Copper windings in a small stepper must not touch the steel of the stator. This part insulates the front half; another does so from the rear.
- Datum: the stator's front face. The stack is 7.5 mm deep, and the rear part lines the slots to 3.6 mm from its own end.
- Eight slots lie between poles 3.5 mm wide, from a 29.2 mm circle out to an octagon 37.5 mm across flats. Their mouths are 1.4 mm wide and must stay open for the winding needle.
- Each pole gets 70 turns of 0.25 mm wire, which build up 2.9 mm at the ends and must not slip off inward or outward.
- The rotor turns in a 26 mm bore.
- The motor's cap leaves an octagon 38.6 mm across, narrowing by 3° a side, 4.8 mm deep.
- Copper at up to about 120 °C. 3,000 a year.

One moulding lines all eight slots, which is quicker than folding paper into each. It is PA6-GF30, stiff enough to take the pull of the wire when hot; 120 °C is close to its limit and needs a test.

The liners reach 3.6 mm into the stack, so they stop 0.3 mm short of the rear ones and can never hold the part off the stator. Walls are 0.85 mm, with 0.05 mm of play to the steel. On the face, a base of the same thickness carries the end turns, which rise to 0.85 + 2.9 = 3.75 mm. Two fences 4 mm high, one inside and one outside, keep them on the poles and stay below the cap's 4.8 mm. The inner fence's bore is 28.8 mm, well clear of the rotor.

The mould parts on the stator's face, and liners and fences have 0.5° of draft away from it. The slot mouths are left 1.6 mm wide at the top of the fences and narrow with the draft to 1.47 mm at the liners' ends, still wider than the steel's 1.4 mm.

The model, in CadQuery:

```python
"""Front insulator. Liners reach halfway down the slots; two fences keep the end turns on the poles."""

from math import cos, pi, radians, sin, tan
import cadquery as cq

DRAFT_PLASTIC = 0.5
POLES = 8
SHOE_D = 29.2
POLE_W = 3.5
YOKE = 37.5
SLOT_MOUTH = 1.4
LINER, LINER_PLAY, LINER_L, FENCE_H, FENCE_STEP, FENCE_BORE = 0.85, 0.05, 3.6, 4, 0.1, 28.8


def octagon(across, z=0):
    half = pi / POLES
    corner_r = across / 2 / cos(half)
    corners = [
        (corner_r * cos((2 * i + 1) * half), corner_r * sin((2 * i + 1) * half))
        for i in range(POLES)
    ]
    return cq.Workplane("XY", origin=(0, 0, z)).polyline(corners).close()


def between_poles(body):
    """Eight copies of a body drawn on the x axis, one between each two poles."""
    solid = body.solids().val()
    return (
        cq.Workplane("XY")
        .polarArray(0, 180 / POLES, 360, POLES)
        .eachpoint(lambda loc: solid.moved(loc))
    )


def winding_slots(lining, depth, z=0):
    """The eight spaces between the poles, inside a lining of that thickness."""
    half = pi / POLES
    flat, side = YOKE / 2 - lining, POLE_W / 2 + lining
    x, y = flat * cos(half) + side * sin(half), flat * sin(half) - side * cos(half)
    shoe_r = SHOE_D / 2 + lining
    shoes = cq.Solid.makeCone(
        shoe_r, shoe_r + depth * lean, depth, cq.Vector(0, 0, z), cq.Vector(0, 0, -1)
    )
    slot = (
        cq.Workplane("XY", origin=(0, 0, z))
        .polyline([(side / sin(half), 0), (x, -y), (flat / cos(half), 0), (x, y)])
        .close()
        .extrude(-depth, taper=DRAFT_PLASTIC)
        .cut(cq.Workplane(obj=shoes))
    )
    return between_poles(slot)


def slot_mouths(width, depth, z=0):
    mouth = (
        cq.Workplane("XY", origin=(0, 0, z))
        .center(SHOE_D / 2, 0)
        .rect(4, width)
        .extrude(-depth, taper=DRAFT_PLASTIC)
    )
    return between_poles(mouth)


lining, lean = LINER + LINER_PLAY, tan(radians(DRAFT_PLASTIC))
fence_d = SHOE_D + 2 * (lining - FENCE_STEP)
fence = cq.Solid.makeCone(fence_d / 2, fence_d / 2 - FENCE_H * lean, FENCE_H)
bore = cq.Solid.makeCone(FENCE_BORE / 2, FENCE_BORE / 2 + FENCE_H * lean, FENCE_H)

insulator = (
    octagon(YOKE + 2 * FENCE_STEP)
    .extrude(FENCE_H, taper=DRAFT_PLASTIC)
    .cut(
        octagon(YOKE - 2 * (LINER - FENCE_STEP), z=FENCE_H)
        .extrude(LINER - FENCE_H, taper=DRAFT_PLASTIC)
    )
    .union(cq.Workplane(obj=fence))
)
# The floor between the two fences
insulator = insulator.faces("|Z").faces(">Z[1]").edges().fillet(2 * FENCE_STEP)
insulator = (
    insulator.cut(cq.Workplane(obj=bore))
    .union(winding_slots(LINER_PLAY, LINER_L))
    .cut(winding_slots(lining, LINER + LINER_L, z=LINER))
    .cut(slot_mouths(SLOT_MOUTH + 2 * FENCE_STEP, FENCE_H + LINER_L, z=FENCE_H))
)

result = insulator
```
